A robot thumb's first link is split lengthwise, and this is the side that reads the knuckle's angle. We build 200 a year. Datum: knuckle axis, y toward the pads, z toward the tip, parting plane x = 0; yours is x > 0.

The next joint's axis is at z = 33. Tongues 4.5 mm thick, centred on the plane, enter at both joints. The knuckle's journal is 3 mm in a bush 4.5 x 3 mm, the other 2 mm in a bush 3.5 x 3. An angle sensor board, 6.4 mm wide and 0.8 thick, must face the knuckle pin's end at x = 7.1, with its front edge at y = 3.2 and its back edge at y = -7.4.

M1.6 screws go into the other half at (y, z) = (3.5, 16.3) and (-5, 34.2). A soft boot grips the link with a bead 1.3 mm wide, in a plane through z = 6.5 that rises 38° toward the pads. Inside the boot the heel turns from -15° to 75°. At 38° the boot lies as moulded: its narrowest fold round the heel is 20.6 mm wide inside, with corners of 3.1 mm, and its back wall is 7.8 mm behind the knuckle axis, measured along the bead's plane. Two 2 mm pins cross both halves, at (-1.8, 36.6) and (7, 12); a tendon pulls 200 N on the second. A rubber pad 8.6 mm long is seated in front at z = 20, a cover shell's key of 3 x 4 mm at the back at z = 13.5, and the board's lead leaves the heel in a 1.8 mm sleeve at (x, y) = (6.1, 0.5).

The sensor's place matters most here, since its gap to the magnet sets the signal. The board slides in from the back along two drilled rails of 1.2 mm, and stops at their ends, with its sensor on the knuckle's axis.

The half is printed nylon, 10 mm thick. Parting face, bush seats and pin holes are machined in one set-up, so the tongues keep their float when the screws are tight.

The heel is rounded, 6.7 mm about the knuckle axis in front and 5 mm at the back, to turn inside the boot. At 38° the narrowest fold's corner of 3.1 mm is centred at x = 7.2, 4.7 mm behind the knuckle axis. A square back edge would stand 3.7 mm from there and press 0.6 mm into the fold. So from the boot's groove down that edge is rounded 3 mm, square to the bead's plane: it stands 2.9 mm from there at most, and clears the fold by 0.2 mm. The other half's designer is asked for the same round. The board's lower back corner stands 0.7 mm out of the 5 mm round and touches the same fold, so the board's designer is asked to cut it off, 0.9 mm along its side and 1.5 mm along its end, which brings it within the round. The boot's bead lies in a groove 1.4 mm wide and 0.6 deep. The groove leaves out the link's back, where the board's end lies.

The tendon's pin has a hole 5.3 mm deep, and the screw heads are sunk in counterbores of 3.6 mm.

The part in CadQuery (millimetres):

```python
"""Thumb base sensor half."""

import math
import cadquery as cq

THUMB = ((-28.2, 11.3, 88.2), -19, 38, 8.5)
THUMB_BEND = (-15, 75)
KNUCKLE_RISE = 12  # spread axis to knuckle axis
THUMB_BASE_L = 33
THUMB_HALF_W = 10
BASE_BACK, BASE_SIDE, BASE_FRONT, BASE_HEEL, BASE_NOSE = -7.7, 6.3, 10, -5, 6.8
HEEL_Z, HEEL_SLOPE = 8.5, 0.53  # the slanted face that is the middle joint's straight stop
CHANNEL_HALF, CHANNEL_FLOOR, THUMB_CHANNEL_TOP, THUMB_HEEL_R = 5.2, 6.9, 5, 6.7
TONGUE = 2.25
SLOT = 2.6
WAY = 1
TONGUE_R = 5.8
TONGUE_HUB = 2.7
THUMB_SCREW, THUMB_NOSE_SCREW = (3.5, 16.3), (-5, THUMB_BASE_L + 1.2)
SCREW_HOLE, SCREW_BORE, NUT_T = 1.8, 3.6, 1.3  # for ISO 4762 and ISO 4032 M1.6
THUMB_SCREW_L = 16
NOSE_SCREW_SEAT = 5
KEY_W, KEY_L, KEY_DEEP, KEY_PLAY = 3, 4, 1.8, 0.15  # locates a white shell
BASE_KEY = 13.5
PAD_L = 8.6
PAD_SINK = 1.3
THUMB_PAD = 20
PAD_KEY_AT, PAD_KEY_L = 3, 1.6  # from the pad's middle, clear of the tendon's eye
THUMB_HOLLOWS = [(-4.2, 0.8, 8, 17.4), (-6, 5.4, 19.2, 25.2)]  # y from and to, z from and to
LINK_WALL = 1.4
THUMB_WAY = [(3.5, 28), (-3.6, 0), (11, 0), (11, 14), (2.2, 14), (2.2, 17.6), (5.8, 24), (5.8, 28)]
PIN_D = 2
DOWEL_DEEP = 5.3
PIN_HEAD_D = 3
BUSH_L = 3
BUSH_WALL = 0.75
PIN_ROOM = 0.6
LONG_BUSH_L = 5  # it runs through the knuckle spring's boss, and takes the pin's load to the wall behind the coil
END_FLOAT = 0.2  # between a link's bushes, which stand proud of its slot; their seats and the parting face are milled in one set-up
BUSH_FACE = TONGUE + END_FLOAT / 2
DOWEL_HOLE = 2.05
LEAD_IN = 0.3
CRANK = 4
CRANK_TILT = 27
COUPLER_EYE = 3.6
THUMB_ANCHOR = (7, 12)
SLEEVE_AT = (6.1, 0.5)
SLEEVE_HOLE = 1.85
SLEEVE_L = 1.6
SENSOR_X, BOARD_T, RAIL_D, RAIL_Z = 7.1, 0.8, 1.2, 2.8  # an encoder board's edges slide in two drilled rails, to their ends
SENSOR_NOSE = 3.2
HEAD_R = 4.4
HEAD_FLANK = 8
SWING_FLANGE = 6.8
CUFF_AT = 17.1
CUFF_W = 1.4
CUFF_CORNERS = (1.5, 7.2)
CUFF_GROOVE = 0.6
HEEL_ROOM = (10.1, -7.6, 3)  # for the heel in the boot's narrowest fold: half width, back, corners


def polar(r, degrees, about=(0, 0)):
    return about[0] + r * math.cos(math.radians(degrees)), about[1] + r * math.sin(math.radians(degrees))


def outline(*corners):
    """A polygon; a third number rounds that corner."""
    points = [c[:2] for c in corners]
    sketch = cq.Sketch().polygon(points + points[:1])
    for corner in corners:
        if len(corner) > 2:
            nearest = cq.selectors.NearestToPointSelector((*corner[:2], 0))
            sketch = sketch.vertices(nearest).fillet(corner[2]).reset()
    return sketch


def block(u0, u1, v0, v1, r=0):
    return outline(*[(u, v, r) if r else (u, v) for u, v in ((u0, v0), (u1, v0), (u1, v1), (u0, v1))])


def discs(d, *centres):
    return cq.Sketch().push(centres).circle(d / 2).reset()


def sector(r, start, end, about=(0, 0)):
    first, middle, last = (polar(r, a, about) for a in (start, (start + end) / 2, end))
    return cq.Sketch().arc(first, middle, last).segment(last, about).segment(about, first).assemble()


def along_x(sketch, x0, x1):
    """Extrudes a sketch in (y, z)."""
    return cq.Workplane("YZ", origin=(x0, 0, 0)).placeSketch(sketch).extrude(x1 - x0)


def along_y(sketch, y0, y1):
    """Extrudes a sketch in (x, z)."""
    return cq.Workplane("XZ", origin=(0, y0, 0)).placeSketch(sketch).extrude(y0 - y1)


def along_z(sketch, z0, z1):
    return cq.Workplane("XY", origin=(0, 0, z0)).placeSketch(sketch).extrude(z1 - z0)


ACROSS = (-12, 12)  # right through a digit


def cut_bush_seat(link, centre, journal, room):
    seat = journal + 2 * BUSH_WALL
    lead_in = cq.Solid.makeCone(seat / 2 + LEAD_IN, seat / 2, LEAD_IN, cq.Vector(SLOT, *centre), cq.Vector(1, 0, 0))
    return (
        link.cut(along_x(discs(seat, centre), 0, BUSH_FACE + BUSH_L))
        .cut(along_x(discs(journal + PIN_ROOM, centre), 0, room))
        .cut(cq.Workplane(obj=lead_in))
    )


def key_outline(z, play=0, length=KEY_L):
    return block(-KEY_W / 2 - play, KEY_W / 2 + play, z - length / 2 - play, z + length / 2 + play)


def heel(y):
    return HEEL_Z + HEEL_SLOPE * y


def cuff_section(shift, grown):
    """The thumb's base link as the boot's mouth cuts across it, in the frame of its block. The groove leaves out the link's back, where the encoder's board ends."""
    slant, out, side = math.radians(THUMB[2]), CUFF_AT + shift, THUMB_HALF_W + grown
    back, front = ((y + (out - KNUCKLE_RISE) * math.sin(slant)) / math.cos(slant) for y in (BASE_BACK - CUFF_GROOVE - grown, BASE_FRONT + grown))
    edge, crown = (r + grown for r in CUFF_CORNERS)
    section = outline((-side, back, edge), (side, back, edge), (side, front, crown), (-side, front, crown))
    return section.moved(cq.Location(cq.Vector(0, 0, out)))


length = THUMB_BASE_L
low, high = THUMB_BEND
nose = (0, length)
coupler_dowel = polar(CRANK, 90 + CRANK_TILT, nose)

# flat back, upright side, then a quarter of an ellipse to the front
half = (
    cq.Workplane("XY", origin=(0, 0, BASE_HEEL))
    .moveTo(0, BASE_BACK)
    .lineTo(THUMB_HALF_W, BASE_BACK)
    .lineTo(THUMB_HALF_W, BASE_SIDE)
    .ellipseArc(THUMB_HALF_W, BASE_FRONT - BASE_SIDE, 0, 90)
    .close()
    .extrude(length + 8 - BASE_HEEL)
)
profile = (
    cq.Workplane("YZ")
    .moveTo(*polar(BASE_NOSE, 44, nose))
    .threePointArc(polar(BASE_NOSE, 80, nose), polar(BASE_NOSE, 115, nose))
    .lineTo(-5.5, length + heel(-5.5))
    .lineTo(BASE_BACK - 1, length + heel(BASE_BACK - 1))
    .lineTo(BASE_BACK - 1, BASE_HEEL)
    .lineTo(4.5, BASE_HEEL)
    .lineTo(BASE_FRONT + 1, -0.5)
    .lineTo(BASE_FRONT + 1, length - 8.1)
    .close()
    .extrude(ACROSS[1], both=True)
)
half = half.intersect(profile)

# a round heel turns inside the boot, over the block's bridge
heel_back = (
    cq.Workplane("YZ", origin=(ACROSS[0], 0, 0))
    .moveTo(BASE_BACK, BASE_HEEL)
    .lineTo(BASE_BACK + 5, BASE_HEEL)
    .threePointArc(polar(5, 225, (BASE_BACK + 5, 0)), (BASE_BACK, 0))
    .close()
    .extrude(ACROSS[1] - ACROSS[0])
)
heel_front = (
    cq.Workplane("YZ", origin=(ACROSS[0], 0, 0))
    .moveTo(0, -THUMB_HEEL_R)
    .lineTo(0, -9)
    .lineTo(14, -9)
    .lineTo(14, 14 - THUMB_HEEL_R)
    .lineTo(THUMB_HEEL_R, 0)
    .threePointArc(polar(THUMB_HEEL_R, -45), (0, -THUMB_HEEL_R))
    .close()
    .extrude(ACROSS[1] - ACROSS[0])
)
half = half.cut(heel_back).cut(heel_front)

ring, floor = (
    cq.Workplane("XY").placeSketch(*[cuff_section(way * CUFF_W / 2, grown) for way in (-1, 1)]).loft()
    for grown in (3, -CUFF_GROOVE)
)
half = half.cut(ring.cut(floor).translate((0, 0, -KNUCKLE_RISE)).rotate((0, 0, 0), (1, 0, 0), THUMB[2]))

# the heel's back edges are rounded to clear the boot's folds; the cutter runs out in the groove
wide, deep, corner = HEEL_ROOM
fold = outline((-wide, deep, corner), (wide, deep, corner), (wide, 1), (-wide, 1))
cutter = along_z(block(*ACROSS, -12, 0), -12, CUFF_AT - KNUCKLE_RISE).cut(along_z(fold, -12, CUFF_AT - KNUCKLE_RISE))
half = half.cut(cutter.rotate((0, 0, 0), (1, 0, 0), THUMB[2]))

# room for the knuckle block; its front flank is the stop at full bend, its back flank the thumb's other stop
back, front = polar(HEAD_R, 180 + low), polar(HEAD_R, high + HEAD_FLANK)
below = polar(KNUCKLE_RISE - SWING_FLANGE - 0.4, low - 90, back)
room = outline(back, below, polar(6, 180 + low, below), (-9, -15), (15, -15), polar(15, high + HEAD_FLANK - 90, front), front)
half = half.cut(along_x(discs(2 * HEAD_R + 0.6, (0, 0)), -SLOT, SLOT)).cut(along_x(room, -SLOT, SLOT))
half = half.cut(along_x(block(CHANNEL_FLOOR, 12, BASE_HEEL - 1, THUMB_CHANNEL_TOP), -CHANNEL_HALF, CHANNEL_HALF))

# slot for the middle link's tongue; its floor is the stop at full bend
for sketch in (
    discs(2 * TONGUE_HUB + 0.6, nose),
    sector(TONGUE_R + 0.4, -130, 0, nose),
    sector(10, 0, 140, nose),
    block(0, 12, length - TONGUE_R, length),
):
    half = half.cut(along_x(sketch, -SLOT, SLOT))
half = half.cut(along_x(outline(*THUMB_WAY), -WAY, WAY)).cut(along_x(discs(COUPLER_EYE + 0.7, coupler_dowel), -WAY, WAY))

# on the sensor's side the journal is a pin's head; the far side has room for its shank
half = cut_bush_seat(half, (0, 0), PIN_HEAD_D, SENSOR_X)
half = cut_bush_seat(half, nose, PIN_D, BUSH_FACE + LONG_BUSH_L)
half = half.cut(along_x(discs(DOWEL_HOLE, coupler_dowel, THUMB_ANCHOR), -DOWEL_DEEP, DOWEL_DEEP))
for hollow in THUMB_HOLLOWS:
    half = half.cut(along_x(block(*hollow, 1.2), LINK_WALL - THUMB_HALF_W, THUMB_HALF_W - LINK_WALL))

# the encoder board slides in from the back and faces the magnet on the pin's end; a ramp leads to the other board
half = (
    half.cut(along_x(block(-10, -2.8, -2.5, 2.5), SENSOR_X - 1.7, SENSOR_X))
    .cut(along_x(outline((-10, 0), (-8, 0), (-4.6, 2), (-8, 7), (-10, 7)), SENSOR_X - 1.7, SENSOR_X))
    .cut(along_x(block(-10, SENSOR_NOSE + 0.3, -RAIL_Z + 0.3, RAIL_Z - 0.3), SENSOR_X - 1.1, SENSOR_X + BOARD_T + 0.1))
    .cut(along_y(discs(RAIL_D, *[(SENSOR_X + BOARD_T / 2, way * RAIL_Z) for way in (-1, 1)]), -10, SENSOR_NOSE))
)

# the lead leaves the heel under the knuckle's axis, where bending hardly alters its way to the fork
half = half.cut(along_x(block(-4, SLEEVE_AT[1] + 1, BASE_HEEL + SLEEVE_L, -2), SENSOR_X - 1.7, SENSOR_X))
half = half.cut(along_z(discs(SLEEVE_HOLE, SLEEVE_AT), BASE_HEEL, BASE_HEEL + SLEEVE_L))

for screw, seat in ((THUMB_SCREW, (THUMB_SCREW_L - NUT_T) / 2), (THUMB_NOSE_SCREW, NOSE_SCREW_SEAT)):
    half = half.cut(along_x(discs(SCREW_HOLE, screw), *ACROSS)).cut(along_x(discs(SCREW_BORE, screw), seat, ACROSS[1]))

# seats for the pad and the shell's key
half = (
    half.cut(along_y(block(*ACROSS, THUMB_PAD - PAD_L / 2 - 0.1, THUMB_PAD + PAD_L / 2 + 0.1), BASE_FRONT - PAD_SINK, BASE_FRONT + 1))
    .cut(along_y(key_outline(THUMB_PAD + PAD_KEY_AT, KEY_PLAY, PAD_KEY_L), BASE_FRONT - PAD_SINK - 1, BASE_FRONT))
    .cut(along_y(key_outline(BASE_KEY, KEY_PLAY), BASE_BACK, BASE_BACK + KEY_DEEP + 0.2))
)

result = half
```
